The deck of a small catamaran stands higher than its side rails. This part carries each end of a level cross member down to the rail.

Datum: the middle of the cross member's end, with y outboard and z up.
- At 0, 0 it continues a 20 mm square tube, which has no opening of its own.
- At y = 281 it meets an upright steel face, with its axis 62 mm lower, so it slopes at 12.5°.
- Loads: 123 N upwards at the rail's axis, y = 294. Separately, someone leaning on a propeller guard twists the rail with 83 N m, which three of these share.
- Both ends are closed once it is fitted, and it lives in spray. Water must not stay inside.
- 60 a year.

The load puts 123 x 294 = 36 N m into the inner end. Square 304 tube of 20 mm with a 1 mm wall has a section modulus of about 434 mm³, so it works at 83 MPa against a yield of about 210. Even two thirds of the rail's 83 N m would make only about 140 MPa beside the small hole near the outer end. The tube also matches its neighbour face for face.

All the shaping is two saw cuts on a length of 287.8 mm. At the inner end I halve the bend: 6.25° on each tube gives two equal outlines that can be welded all round. The outer end is cut at 12.5°, so it stands flat on the upright face.

A 3 mm hole in the underside lets gas out while the joints are welded, and drains the tube afterwards. Its centre is 6 mm from the low end, measured along the underside. At 22 mm it would leave a pool about 4 mm deep, some 0.8 ml, against the closed end; at 6 mm about 0.04 ml stays, a drop. The cross member opens into this tube and into its twin at the other end, whose hole lets air in while the water runs out by its own weight. Surface tension can hold some back in so small a hole until the boat rocks or is knocked. The hole's edge is 4.5 mm from the joint, clear of a weld some 2 mm wide.

The part in OpenSCAD (millimetres):

```openscad
// Strut. The origin is the brief's datum, but x runs outboard down the tube's axis, and y points up, square to it.

$fn = 96;

FLOAT_Y = 538;
TUBE = 20;  // square 304 tube
WALL = 1;
TUBE_R = 2;
CORNER_T = 2.5;
CORNER_GAP = 0.5;
VENT = 3;  // vents and drains in welded tubes
STRUT_DRAIN = 6;  // from the strut's low end, along its underside: further up, a pool would stay below the hole
KNEE_Y = 244;
STRUT_ANGLE = 12.5;
LUG_T = CORNER_T + CORNER_GAP;
STRUT_END_Y = FLOAT_Y - TUBE / 2 - LUG_T;
STRUT_L = (STRUT_END_Y - KNEE_Y) / cos(STRUT_ANGLE);

module rounded_square(size, r) {
    offset(r = r) square(size - 2 * r, center = true);
}

module tube(length) {
    rotate([90, 0, 90])
        linear_extrude(length)
            difference() {
                rounded_square(TUBE, TUBE_R);
                rounded_square(TUBE - 2 * WALL, TUBE_R - WALL);
            }
}

// The space between the two saw cuts: mitres in degrees.
module mitres(length, start, end) {
    linear_extrude(2 * TUBE, center = true)
        polygon([
            [-TUBE * tan(start), -TUBE],
            [length - TUBE * tan(end), -TUBE],
            [length + TUBE * tan(end), TUBE],
            [TUBE * tan(start), TUBE],
        ]);
}

difference() {
    intersection() {
        translate([-TUBE, 0, 0]) tube(STRUT_L + 2 * TUBE);
        mitres(STRUT_L, -STRUT_ANGLE / 2, -STRUT_ANGLE);
    }
    // drain, through the underside only
    translate([STRUT_L + TUBE / 2 * tan(STRUT_ANGLE) - STRUT_DRAIN, -TUBE, 0])
        rotate([-90, 0, 0])
            cylinder(d = VENT, h = TUBE);
}
```
